In a small toy's drive, a vertical pinion has to turn a horizontal wheel axle at half its speed. We need the gear on the axle.

Measured along the axle from the pinion's axis, in mm:
- The pinion has 8 teeth of module 0.5, 5.15 across the tips and 3.1 at the roots. Its teeth begin 3.4 above the axle's centre and go up 3.6.
- The axle is 2 mm steel, knurled where the gear sits, and both turn together.
- A fixed rib, 1.3 thick, has its middle at 7.9 and a bore of 3.75. It is the axle's bearing on this side.
- The driven wheel, fixed to the axle, has its inner face at 8.62.
- The rib must also set the depth of mesh; the pinion may not act as a stop.
- Torque is 20 mN m in use, and 60 for 0.3 s if a wheel jams.
- Greased, indoors, 100,000 a year.

Bevel gears would need both shafts set lengthwise; a crown gear leaves the pinion free to slide. Half speed asks for 16 teeth. They stand 1.05 mm high on a disc, between 3.9 and 4.9 mm radius, and their roots widen outward as the spacing does.

Their roots lie 2.8 mm from the pinion's axis, so its tips clear them by about 0.2 mm. A hub leads from the disc to a 3.6 mm journal that runs in the rib and butts on the wheel. The hub's shoulder and the wheel straddle the rib with 0.07 mm of float each way, and that alone sets the mesh.

Acetal suits small greased teeth and is moulded to shape. A jam puts 60/4.4 = 13.6 N on a tooth. At its tip that makes about 47 MPa at the root, but the tooth tapers and is worst off higher up. Square to the flank, the push crosses the tooth's middle 0.07 mm below the tip; 0.38 mm further down, the tooth is 0.75 mm thick and 1 mm wide, which makes 6 × 13.6 × 0.38/(1 × 0.75²) = 55 MPa. That is still under acetal's strength of 60 or so, but with little to spare. The bore is 1.94 mm, a press fit on the knurl.

CAD program (CadQuery, mm):

```python
"""Crown gear. The roots of its teeth lie on z = 0, which is 2.8 from the pinion's axis, and Z points toward the pinion."""

import math
import cadquery as cq

PRESS_BORE = 1.94
WHEEL_X = 8.9
AXLE_RIB, JOURNAL_D, END_FLOAT, JOURNAL_X = 1.3, 3.6, 0.07, WHEEL_X - 1
JOURNAL_ENDS = (JOURNAL_X - AXLE_RIB / 2 - END_FLOAT, JOURNAL_X + AXLE_RIB / 2 + END_FLOAT)
CROWN_TEETH = 16
CROWN_ROOT_X, CROWN_TOOTH_HEIGHT = 2.8, 1.05
CROWN_HUB, CROWN_LENGTH = (x - CROWN_ROOT_X for x in JOURNAL_ENDS)
CROWN_TOOTH = ((3.9, 0.17, 0.47), (4.3, 0.16, 0.68), (4.9, 0.12, 0.79))  # radius, half width at the tip and at the root


def turned(profile):
    """A solid of revolution from points (radius, place along the axis)."""
    return cq.Workplane("XZ").polyline(profile).close().revolve(360, (0, 0, 0), (0, 1, 0))


def bore(diameter, z0, z1):
    """A shaft's hole, with its lead-in at z1."""
    way = math.copysign(0.3, z1 - z0)
    return turned([(0, z0), (diameter / 2, z0), (diameter / 2, z1 - way), (diameter / 2 + 0.3, z1), (0, z1)])


gear = turned([(0, 0), (5.05, 0), (5.05, -1.5), (2.8, -1.5), (2.7, -CROWN_HUB), (JOURNAL_D / 2, -CROWN_HUB), (JOURNAL_D / 2, -CROWN_LENGTH), (0, -CROWN_LENGTH)])
flanks = [
    cq.Wire.makePolygon(
        [cq.Vector(r, -root, 0), cq.Vector(r, root, 0), cq.Vector(r, tip, CROWN_TOOTH_HEIGHT), cq.Vector(r, -tip, CROWN_TOOTH_HEIGHT)],
        close=True,
    )
    for r, tip, root in CROWN_TOOTH
]
tooth = cq.Workplane(obj=cq.Solid.makeLoft(flanks, True))
for i in range(CROWN_TEETH):
    gear = gear.union(tooth.rotate((0, 0, 0), (0, 0, 1), (i + 0.5) * 360 / CROWN_TEETH))

result = gear.cut(bore(PRESS_BORE, -CROWN_LENGTH, 0))
```
